A short flexible link is needed between the vacuum chamber of a solvent degasser and its diaphragm pump, 1,500 a year. The two connections face each other on one axis, their root faces 45.8 mm apart: on the chamber a smooth spigot 10 mm long that tapers from 6 to 5.65 mm, on the pump a 10 mm long connection, 5.2 mm at the root with a 6 mm barb. The link sees nearly full vacuum, solvent vapour and the pump's vibration, and must stay on without clamps.

Vacuum tries to flatten the hose, so the wall decides. For rubber with a modulus of about 5 MPa, a tube of 5 mm bore and 2 mm wall collapses at roughly 2 x 5 / 0.75 x (2/7)³ = 0.3 MPa, three times atmospheric pressure. A 1 mm wall would fold at about 0.06 MPa, below the 0.1 MPa that acts on it.

The 5 mm bore stretches by a fifth over the 6 mm barb and grips both ends without clamps. Vacuum presses it on further.

A length of 43 mm leaves 2.8 mm in total between the hose and the root faces, so it never pushes chamber and pump apart. It covers about 9 mm of the spigot and 8 mm of the pump's connection. Some 26 mm hang free between them to absorb vibration.

Fluoroelastomer is chosen for its low permeability to air. Its resistance to acetonitrile vapour is to be tested. The hose is simply cut from stock tube, square at both ends.

The model, in CadQuery:

```python
"""Vacuum hose."""

import cadquery as cq

HOSE = (9, 5, 43)


def make_ring(d, bore, length):
    ring = cq.Workplane("XY").circle(d / 2)
    if bore:
        ring = ring.circle(bore / 2)
    return ring.extrude(length)


result = make_ring(*HOSE)
```
